A handrail runs round the foredeck of our model submarine, and I'd like you to design its top run with both ends.

Put the datum on the deck, midway between the rail's two feet. The feet stand in 2 mm holes, 18 mm to each side. The deck there is only 4.5 mm deep before the hull begins. Five posts meet the rail from below, with its centre line 23.5 mm above the datum: two pairs, 34 and 66 mm ahead and 18 mm to each side, and one on the centreline, 94 mm ahead.

No working load reaches it, but hands will catch it whenever the boat is lifted out of the pool. It should look bright and stay so in chlorinated water. 120 a year.

The posts lie on one level path, so a single bent wire can carry the whole run and both feet without a joint. I choose 1.8 mm nickel silver: it fits the 2 mm holes with room for glue, solders to the posts and stays bright with an occasional polish.

From each foot the wire rises straight, then slopes forward, 10.5 mm up over 7.5 mm, and runs level to the nose. The slope softens the end where a hand or a line would catch. These bends have a 3 mm radius. Round the nose two 18 mm bends join into a half circle, as the sides are 36 mm apart, and it meets the front post at its foremost point.

The feet go 4 mm into the deck, almost the full depth there. That is short, so the five posts have to share any pull.

CAD program (CadQuery, mm):

```python
"""Bow rail, drawn in the boat's frame: x runs forward, y to port, z up from the hull's axis.

The datum on the deck, midway between the feet, is at (286, 0, 56.5).
"""

from math import tan
import cadquery as cq

DECK_Z = 56.5
RAIL_WIRE, RAIL_BEND = 1.8, 3
BOW_RAIL_X, BOW_RAIL_HALF, BOW_RAIL_Z = (286, 380), 18, 80
BOW_RAIL_KNEE = (7.5, 10.5)  # run and rise of its sloping ends


def bent_wire(corners, radii):
    """The centre line of a wire that is bent at each corner to its radius."""
    points = [cq.Vector(*corner) for corner in corners]
    edges = []
    start = points[0]
    for before, corner, after, radius in zip(points, points[1:], points[2:], radii):
        way_in, way_out = (corner - before).normalized(), (after - corner).normalized()
        setback = radius * tan(way_in.getAngle(way_out) / 2)
        bend_start, bend_end = corner - way_in * setback, corner + way_out * setback
        if (bend_start - start).Length > 0.001:
            edges.append(cq.Edge.makeLine(start, bend_start))
        edges.append(cq.Edge.makeTangentArc(bend_start, way_in, bend_end))
        start = bend_end
    edges.append(cq.Edge.makeLine(start, points[-1]))
    return cq.Wire.assembleEdges(edges)


BOW_RAIL_FOOT = DECK_Z - 4
RAIL_SIDE = [(BOW_RAIL_X[0], BOW_RAIL_HALF, BOW_RAIL_FOOT), (BOW_RAIL_X[0], BOW_RAIL_HALF, BOW_RAIL_Z - BOW_RAIL_KNEE[1]),
             (BOW_RAIL_X[0] + BOW_RAIL_KNEE[0], BOW_RAIL_HALF, BOW_RAIL_Z), (BOW_RAIL_X[1], BOW_RAIL_HALF, BOW_RAIL_Z)]
BOW_RAIL = [(x, -y, z) for x, y, z in RAIL_SIDE] + RAIL_SIDE[::-1], [RAIL_BEND] * 2 + [BOW_RAIL_HALF] * 2 + [RAIL_BEND] * 2

path = cq.Workplane(obj=bent_wire(*BOW_RAIL))
rail = (
    cq.Workplane("XY", origin=(BOW_RAIL_X[0], -BOW_RAIL_HALF, BOW_RAIL_FOOT))
    .circle(RAIL_WIRE / 2)
    .sweep(path)
)

result = rail
```
